- Outboard, visible half of a track's driving wheel, on a robot styled as a tracked vehicle.
- Datum: inner edge of the track, which is 45 mm wide; distances outboard along the axle.
- It engages 20 links a turn at 7.65 mm pitch, by round bosses 3.2 mm in diameter from 38.4 to 45 mm. The link webs end at 39.9 mm.
- Guide horns pass as far out as 38.6 mm and in to 17 mm radius.
- The inboard half ends at 24 mm in a spigot 16.4 mm in diameter and 4 mm long, with a keyway 1.6 mm wide at 7.3 mm radius. The tooth rows must line up.
- A screwdriver must reach through to a 4.2 mm screw head on the axle.
- Pull: up to 3.3 N on the teeth; 200 rpm.
- 10,000 a year.

The teeth stand at 40.3 to 42.9 mm, 0.4 mm outboard of the link webs, so their inner side steers the track. That side is bevelled 20° near the tips. The pitch circle is 48.9 mm, as 20 pins at 7.65 mm require.

Between hub and rim stand ten spokes, arched outward and tapering from 2 to 1.3 mm in thickness toward the face. They pass outboard of the horns and give the open wheel its look, with a ring of twenty moulded bolt heads. The hub face is sunk 3.6 mm behind the teeth.

The hub is two concentric tubes, hollow between to avoid thick plastic. The inner one leaves a way of at least 10.1 mm for the screwdriver. The outer one fits over the spigot with 0.1 mm all round for solvent cement, and a 1.4 mm key sets the teeth in line.

It is moulded in ABS and gated at the back of a tooth tip.

CAD program (CadQuery, mm):

```python
"""Outer sprocket."""

from math import cos, hypot, pi, radians, sin, tan
import cadquery as cq

PITCH = 7.65                        # from pin to pin in the pulled track, the hinges' play included; the sprocket has the same
TEETH, SPOKES = 20, 10
PITCH_R = PITCH / (2 * sin(pi / TEETH))
TIP_R, SEAT_R, FLANK_ANGLE, TIP_ROUND = 26.6, 1.75, 30, 0.7
RIM_R, BOLT_RING = 17, (18.9, 21.8)
BOLT_CIRCLE_R, BOLT_D, BOLT_H, RING_STEP = 20.5, 1.3, 0.7, 0.4
OUTER_TEETH = (40.3, 42.9)
BEVEL_R, BEVEL_ANGLE = 24.2, 20     # the teeth steer the links by the sides that face each other
BEVEL_END = (TIP_R + 1, (TIP_R + 1 - BEVEL_R) * tan(radians(BEVEL_ANGLE)))
HUB_R, HUB_FACE, HUB_BORE_R = 10, 39.3, 5.2
SPOKE_ROOT, SPOKE_END, SPOKE_ARCH, SPOKE_T = 33.5, 39.2, 9, (2, 1.3)
SPROCKET_SEAM = 24
SPIGOT_R = 8.2
KEY_R = 7.3
KEY_W = 1.6
TUBE_END = 31                       # height at which the bore in the hub ends
CEMENT_GAP = 0.1
INSIDE_R = 0.5
LEAD_IN = 0.3
DRAFT = 1
FLOOR_T = 2
SLIP = 0.1


def at_z(z):
    return cq.Workplane("XY", origin=(0, 0, z))


def lean(height):
    """What a wall of that height gains by its draft."""
    return height * tan(radians(DRAFT))


def revolved(points):
    """A closed outline of (radius, height) points, revolved about z; a third value rounds that corner."""
    outline = [p[:2] for p in points]
    section = cq.Sketch().polygon(outline + outline[:1])
    for r, z, rounding in (p for p in points if len(p) > 2):
        section = section.vertices(cq.selectors.NearestToPointSelector((r, z, 0))).fillet(rounding).reset()
    return cq.Workplane("XZ").placeSketch(section).revolve(360, (0, 0, 0), (0, 1, 0))


def toothed_ring(z, height, inner_r):
    """Twenty seats for the link knuckles; one tooth lies on the x axis."""
    s, c = sin(radians(FLANK_ANGLE)), cos(radians(FLANK_ANGLE))
    x, y = -SEAT_R * s, SEAT_R * c
    seat = (
        cq.Workplane("XY")
        .moveTo(x + 4 * c, -y - 4 * s)
        .lineTo(x, -y)
        .threePointArc((-SEAT_R, 0), (x, y))
        .lineTo(x + 4 * c, y + 4 * s)
        .close()
        .extrude(height)
        .val()
    )
    seats = (
        cq.Workplane("XY")
        .polarArray(PITCH_R, 180 / TEETH, 360, TEETH)
        .eachpoint(lambda loc: seat.moved(loc), useLocalCoordinates=True)
    )
    return (
        cq.Workplane("XY")
        .circle(TIP_R)
        .extrude(height)
        .rotate((0, 0, 0), (0, 0, 1), 180 / TEETH)
        .cut(seats)
        .edges("|Z")
        .filter(lambda e: hypot(e.Center().x, e.Center().y) > TIP_R - 0.01)
        .fillet(TIP_ROUND)
        .cut(cq.Workplane("XY").circle(inner_r).extrude(height))
        .translate((0, 0, z))
    )


def toothed_rim(guide, other):
    """The teeth between two heights, bevelled on the side that steers the links."""
    way = 1 if other > guide else -1
    bevel = revolved([(BEVEL_R, guide), (BEVEL_END[0], guide), (BEVEL_END[0], guide + way * BEVEL_END[1])])
    return toothed_ring(guide, other - guide, RIM_R + 1).cut(bevel)


def bolt_heads(z, radius, count):
    """Moulded bolt heads."""
    return at_z(z).polarArray(radius, 0, 360, count).circle(BOLT_D / 2).extrude(BOLT_H, taper=10)


def sprocket_spoke():
    """Arches outward from the sunken hub to the rim."""
    inner, outer, low, high = HUB_R - 0.5, RIM_R + 0.5, SPOKE_ROOT - 0.8, OUTER_TEETH[1] - 0.2
    root, tip = SPOKE_T[0] / 2, SPOKE_T[1] / 2
    wedge = (
        cq.Workplane("YZ")
        .polyline([(-root, low - 0.1), (root, low - 0.1), (tip, high + 0.1), (-tip, high + 0.1)])
        .close()
        .extrude(TIP_R)
    )
    return (
        cq.Workplane("XZ")
        .moveTo(inner, HUB_FACE - 1.5)
        .lineTo(inner, low)
        .lineTo(outer, SPOKE_END + 0.2)
        .lineTo(outer, high)
        .radiusArc((inner, HUB_FACE - 1.5), -SPOKE_ARCH)
        .close()
        .extrude(SPOKE_T[0], both=True)
        .intersect(wedge)
    )


back, face = OUTER_TEETH
socket_r, roof = SPIGOT_R + CEMENT_GAP, HUB_FACE - FLOOR_T
wheel = toothed_rim(back, face)
wheel = wheel.union(revolved([
    (RIM_R, SPOKE_END), (BOLT_RING[0] - 0.1, SPOKE_END), (BOLT_RING[0], back), (BOLT_RING[0], face),
    (RIM_R + 0.2, face, 0.4)]))
wheel = wheel.cut(at_z(face).circle(BOLT_RING[1]).circle(BOLT_RING[0]).extrude(-RING_STEP))
wheel = wheel.union(bolt_heads(face - RING_STEP, BOLT_CIRCLE_R, TEETH))

# Hub: two tubes, cored from behind
wheel = wheel.union(revolved([
    (HUB_R - lean(SPOKE_ROOT - SPROCKET_SEAM), SPROCKET_SEAM), (HUB_R, SPOKE_ROOT), (HUB_R - 0.1, HUB_FACE - 0.3),
    (HUB_R - 1.4, HUB_FACE - 0.3), (HUB_R - 1.5, HUB_FACE), (HUB_BORE_R, HUB_FACE), (HUB_BORE_R - 0.15, TUBE_END),
    (HUB_BORE_R + 1.3, TUBE_END), (HUB_BORE_R + 1.45, roof, INSIDE_R), (socket_r - lean(roof - SPROCKET_SEAM), roof, INSIDE_R),
    (socket_r, SPROCKET_SEAM + LEAD_IN), (socket_r + LEAD_IN, SPROCKET_SEAM)]))
spoke = sprocket_spoke()
for i in range(SPOKES):
    wheel = wheel.union(spoke.rotate((0, 0, 0), (0, 0, 1), i * 360 / SPOKES))

# Key that keeps the two rims in step
key_l, key_w, key_h = 2.6, KEY_W - 2 * SLIP, roof + 0.5 - SPROCKET_SEAM
gain = 2 * key_h * tan(radians(DRAFT / 2))
key = (
    cq.Workplane("XY", origin=(KEY_R, 0, SPROCKET_SEAM))
    .rect(key_l, key_w)
    .workplane(offset=key_h)
    .rect(key_l + gain, key_w + gain)
    .loft(ruled=True)
)
wheel = wheel.union(key)

result = wheel
```
